Please design the bar that carries the picture on a small folding tabletop easel. It also ties the two front legs together.

Take the middle of its back face as datum. Two flat-fronted legs cross behind it, each splayed 17 degrees from upright, with their centrelines 64.2 mm left and right at mid-height. At those two points a 2.5 mm wood screw comes through each leg, square to the back face, and reaches 10.5 mm past it. A third leg, 14.5 mm wide, folds against the middle of the back.

The picture weighs up to 0.5 kg, is up to 12 mm thick and may rest on one end of the bar. The frame leans back, so the bar's top slopes down towards the legs. There is 220 mm of room in width and 20 mm ahead of the legs. It is used indoors. We need 20,000 a year from a woodworking shop.

The picture's thickness sets the section, not its weight. A 15 mm square beech bar with 0.8 mm eased edges leaves just over 13 mm of flat top for a 12 mm picture. At 190 mm long it runs 31 mm past each screw. The full 5 N on one end gives 5 x 31 = 155 N mm, which is under 0.3 MPa in this section.

The bar is planed square with its edges eased, then crosscut, and the sawn ends are sanded to a 0.5 mm round. The back stays flat, to take glue at the two crossings and to give the folding leg a plain face to meet.

Beech splits easily, so each screw gets a pilot hole of 1.8 mm, about 0.7 of its diameter. The pilots are 11.5 mm deep, 1 mm more than the screws reach, and leave 3.5 mm of wood in front. Nothing shows from the viewer's side. Drilled 64.2 mm either side of the middle, they also set the bar level on the legs.

The model, in CadQuery:

```python
"""Ledge. The origin is the centre of the bar; its back face, with the pilot holes, is half its side away towards +Y."""

from math import cos, radians, sin, tan
import cadquery as cq

WIDE = 14.5  # of the third leg, which hangs between the two front legs
THICK = 13  # of a front leg, seen from the front
EASE = 0.8  # radius of the eased edges
SPLAY = 17
TIP = 4.5  # what is left of THICK at the top of a front leg, which is bevelled to lie against the third leg
PIVOT_DROP = 13  # from the tip down the bevel to the pivot, a screw through all three legs
LEDGE_LONG, LEDGE_SIDE = 190, 15
LEDGE_DROP = 180  # from that pivot down to the middle of the bar
END_EASE = 0.5  # its sawn ends are sanded round
PILOT, PILOT_DEEP = 1.8, 11.5  # in the ledge
SIN, COS, TAN = sin(radians(SPLAY)), cos(radians(SPLAY)), tan(radians(SPLAY))
PIVOT_X = THICK / 2 - TIP - PIVOT_DROP * SIN
FIXING_X = WIDE / 2 - PIVOT_X / COS + LEDGE_DROP * TAN  # from the middle of the ledge

ledge = (
    cq.Workplane("XY")
    .box(LEDGE_LONG, LEDGE_SIDE, LEDGE_SIDE)
    .edges("|X")
    .fillet(EASE)
    .faces("|X")
    .edges()
    .fillet(END_EASE)
    .faces(">Y")
    .workplane(origin=(0, 0, 0))
    .pushPoints([(-FIXING_X, 0), (FIXING_X, 0)])
    .hole(PILOT, PILOT_DEEP)
)

result = ledge
```
